- Dry tub for an underwater vehicle's electronics; 1 bar outside, pool water.
- Datum: centre of its underside; x forward, y to port.
- Rests on foam pads of 24 mm at (±112, ±60). Corner cradles are made to suit it.
- Passes a deck opening of 318 x 224; the deck lies at z = 158 to 162.
- Flat-faced lid, 316 x 222, corner radius 10, seated at z = 161: M6 screws at (±146, ±99), 4 mm dowels at (-136, -106) and (136, 106).
- Inside: a plate of 250 x 136 sheds 70 W into the floor, with M4 screws at (±112, ±60).
- M10 cable fittings on 20 mm seats, place along wall/height:
  - starboard -43/45, 16/41, 16/64, 16/87, 24/109, -24/109, 34/25, -48/69
  - port -43/45, 24/109, -24/109, 34/25, -48/69
  - front -24/77, 6/99, 24/77
  - rear -24/37, 0/37, 24/37
- One a year.

A tub this deep would be mostly chips if milled from solid, so it is sand cast in A356 and impregnated against pores. Walls and floor are 5 mm thick. The floor is the largest flat, about 290 x 196 inside, and sees roughly 69 MPa at its edge under 1 bar. A vacuum test proves it before use.

The sides have 1.5 degrees of draft for the pattern. Each cable entry is therefore spot-faced square to its sloping wall, 20 mm across, so that its ring seats evenly.

The rim is milled flat, with a groove of 3.8 x 2.3 for a 3 mm ring, which is squeezed by 23 percent. The lid's screws lie outside the ring.

Inside, a pad 1 mm high is milled flat to take the plate's heat. The M4 holes stand over the feet, where the metal is 11 mm thick, so holes 7.2 deep stay blind.

CAD program (CadQuery, mm):

```python
"""Housing. The ring lies in its rim, and two dowels lead the lid down on to it."""

import math
import cadquery as cq

PITCH = {2.5: 0.45, 3: 0.5, 4: 0.7, 5: 0.8, 6: 1.0, 8: 1.5, 10: 1.5}
BASE_LOW, BASE_T = 55, 6
BASE_TOP = BASE_LOW + BASE_T
BOX_L, BOX_W, BOX_R, BOX_H, FLANGE_T = 316, 222, 10, 161, 12
CUSHION_SET = 2
BOX_Z = BASE_TOP + CUSHION_SET
TUB_L, TUB_W, TUB_R, WALL, DRAFT = 308, 214, 45, 5, 1.5
FLOOR_PAD = (262, 148, 16, 1)  # length, width, corner and height of the milled seat for the chassis plate
FOOT_H, FOOT_D, FOOT_X, FOOT_Y = 5, 22, 112, 60
FOOT_THREAD, FOOT_DRILL = 6, 7.2
LID_SCREW_X = 146
LID_SCREW_Y = 99
SEAL_W = 3.8
SEAL_DEPTH = 2.3
SEAL_INSET = 4.5
DOWEL_D = 4
DOWEL_XY = [(-136, -106), (136, 106)]
PORT_D, SPOT_D, SPOT_DEPTH = 10.2, 20, 1.6
TETHER_PITCH = 24
PORTS = {
    "vent": ("near", -43, 108), "pressure": ("far", -43, 108), "servo": ("near", 16, 104), "pulse": ("near", 16, 127), "pulse return": ("near", 16, 150),
    "gripper": ("front", -24, 140), "forward camera": ("front", 6, 162), "down camera": ("front", 24, 140),
    "plus": ("rear", TETHER_PITCH, 100), "data": ("rear", 0, 100), "minus": ("rear", -TETHER_PITCH, 100),
    **{f"{kind} {side}": (side, along, high) for side in ("near", "far") for kind, along, high in
       (("front lift", 24, 172), ("rear lift", -24, 172), ("front drive", 34, 88), ("rear drive", -48, 132))},
}
FLOOR_Z = BOX_Z + FOOT_H + WALL + FLOOR_PAD[3]
X, Y, Z = cq.Vector(1, 0, 0), cq.Vector(0, 1, 0), cq.Vector(0, 0, 1)
SIDES = (-1, 1)
SLOPE = math.tan(math.radians(DRAFT))


def four(x, y):
    return [(a * x, b * y) for a in SIDES for b in SIDES]


def rounded(length, width, r):
    return cq.Sketch().rect(length, width).vertices().fillet(r)


def downward(z):
    """A workplane at that height, facing down."""
    return cq.Workplane(cq.Plane((0, 0, z), (1, 0, 0), (0, 0, -1)))


def bores(points, z, d, depth):
    """Holes straight down from points at that height."""
    return cq.Workplane("XY", origin=(0, 0, z)).pushPoints(points).circle(d / 2).extrude(-depth)


def port(name):
    """A cable entry in the housing's coordinates: on its spot face, z pointing out of the wall."""
    wall, along, high = PORTS[name]
    out = {"near": -Y, "far": Y, "front": X, "rear": -X}[wall]
    z = high - BOX_Z
    reach = (TUB_W if out.y else TUB_L) / 2 - (BOX_H - FLANGE_T - z) * SLOPE
    normal = (out - Z * SLOPE).normalized()
    origin = out * reach + (X if out.y else Y) * along + Z * z - normal * SPOT_DEPTH
    return cq.Plane(origin, normal=normal)


def housing_outside():
    """The tub before it is hollowed."""
    under = BOX_H - FLANGE_T
    tub = (
        downward(under)
        .placeSketch(rounded(TUB_L, TUB_W, TUB_R))
        .extrude(under - FOOT_H, taper=DRAFT)
        .faces("<Z").edges().fillet(WALL + 4)
    )
    flange = downward(BOX_H).placeSketch(rounded(BOX_L, BOX_W, BOX_R)).extrude(FLANGE_T)
    # the corner where the tub's wall meets the underside of the flange
    corner = cq.selectors.BoxSelector(
        (-TUB_L / 2 - 1, -TUB_W / 2 - 1, under - 1),
        (TUB_L / 2 + 1, TUB_W / 2 + 1, under + 1),
        boundingbox=True,
    )
    feet = downward(FOOT_H).pushPoints(four(FOOT_X, FOOT_Y)).circle(FOOT_D / 2).extrude(FOOT_H, taper=DRAFT)
    return (
        tub.union(flange)
        .edges(corner).fillet(3)
        .union(feet)
        .edges("%CIRCLE").filter(lambda e: abs(e.radius() - FOOT_D / 2) < 0.01).fillet(3)
    )


def housing_room():
    """What the core leaves hollow."""
    grow, (*pad, high) = FLANGE_T * SLOPE - WALL, FLOOR_PAD
    room = (
        downward(BOX_H)
        .placeSketch(rounded(TUB_L + 2 * grow, TUB_W + 2 * grow, TUB_R + grow))
        .extrude(BOX_H - FOOT_H - WALL, taper=DRAFT)
        .faces("<Z").edges().fillet(4)
    )
    seat = cq.Workplane("XY", origin=(0, 0, FOOT_H + WALL)).placeSketch(rounded(*pad)).extrude(high, taper=75)
    return room.cut(seat)


LID_SEAL = (BOX_L - 2 * SEAL_INSET, BOX_W - 2 * SEAL_INSET, TUB_R - 1)


def seal_groove(length, width, r, wide, deep, z):
    outer = downward(z).placeSketch(rounded(length + wide, width + wide, r + wide / 2)).extrude(deep)
    inner = downward(z).placeSketch(rounded(length - wide, width - wide, r - wide / 2)).extrude(deep)
    return outer.cut(inner)


part = (
    housing_outside()
    .cut(housing_room())
    .cut(seal_groove(*LID_SEAL, SEAL_W, SEAL_DEPTH, BOX_H))
    .cut(bores(four(LID_SCREW_X, LID_SCREW_Y), BOX_H, 6, FLANGE_T))
    .cut(bores(DOWEL_XY, BOX_H, DOWEL_D, FLANGE_T))
    .cut(bores(four(FOOT_X, FOOT_Y), FLOOR_Z - BOX_Z, 4 - PITCH[4], FOOT_DRILL))
    .cut(bores(four(FOOT_X, FOOT_Y), FLOOR_Z - BOX_Z, 4, FOOT_THREAD))
)
for place in map(port, PORTS):
    part = part.cut(cq.Workplane(place).circle(SPOT_D / 2).extrude(2 * SPOT_DEPTH))
    part = part.cut(cq.Workplane(place).circle(PORT_D / 2).extrude(-(WALL + 1)))  # M10 penetrators

result = part
```
